An air and signal conduit runs above a robot's forearm to its gripper, and needs a straight rail to slide along. Positions are measured along the forearm from the elbow axis. Two brackets hold the rail from one side with M8 screws, at −114 and −76 mm and at 934 and 972 mm. Three conduit guides with M8 studs stand on top, at −100, 700 and 1,530 mm, and a spring reel with an M8 stud hangs on the side away from the brackets at 600 mm. The conduit may tug on any guide with 50 N. Fitters will want to shift the guides when the hose changes. The rail rides on the moving arm, so it should be light. 1,000 a year.

Fittings on three sides, some of which must move, point to a slotted aluminium profile. A stock 40 × 40 section in 6063-T6 has a slot in each face that takes M8 slot nuts. Nothing has to be drilled, and a guide shifts by loosening one stud.

The only work is sawing to length. The rail runs from −132 to 1,560 mm, 1,692 in all, so it reaches past the outermost screws and leaves whole slot round their nuts.

The front end overhangs the last bracket screw by 588 mm. With a second moment of about 140,000 mm⁴, a 50 N tug on the front guide bends the rail by 0.3 mm if the brackets hold it rigidly, and by less than 1 mm if they give like hinges. A conduit does not notice either. A solid 40 mm bar would be stiffer, but over 70 % heavier, and would need threads at fixed places.

The model, in build123d:

```python
"""Hose rail."""

from build123d import *

RAIL_FROM = -132
RAIL_TO = 1560
RAIL_W = 40
RAIL_SLOT = [(4.1, 20), (4.1, 15.7), (10, 15.7), (10, 13), (4.6, 7.6)]  # half of a slot 8


def outline(corners, radius=0):
    with BuildSketch() as sketch:
        add(Face(Wire.make_polygon(corners if sum(a[0] * b[1] - a[1] * b[0] for a, b in zip(corners, [*corners[1:], corners[0]])) > 0 else corners[::-1])))
        if radius:
            fillet(sketch.vertices(), radius)
    return sketch.sketch


def prism(sketch, start, end, at=Plane.XY, mode=Mode.ADD):
    extrude(at.offset(start) * sketch, end - start, dir=at.z_dir, mode=mode)


def rail_corners():
    side = [(RAIL_W / 2 - 2, RAIL_W / 2), *RAIL_SLOT, *((-x, y) for x, y in RAIL_SLOT[::-1]), (2 - RAIL_W / 2, RAIL_W / 2)]
    return [(c * x - s * y, s * x + c * y) for c, s in ((1, 0), (0, 1), (-1, 0), (0, -1)) for x, y in side]


with BuildPart() as rail:
    prism(outline(rail_corners()), RAIL_FROM, RAIL_TO)

result = rail.part
```
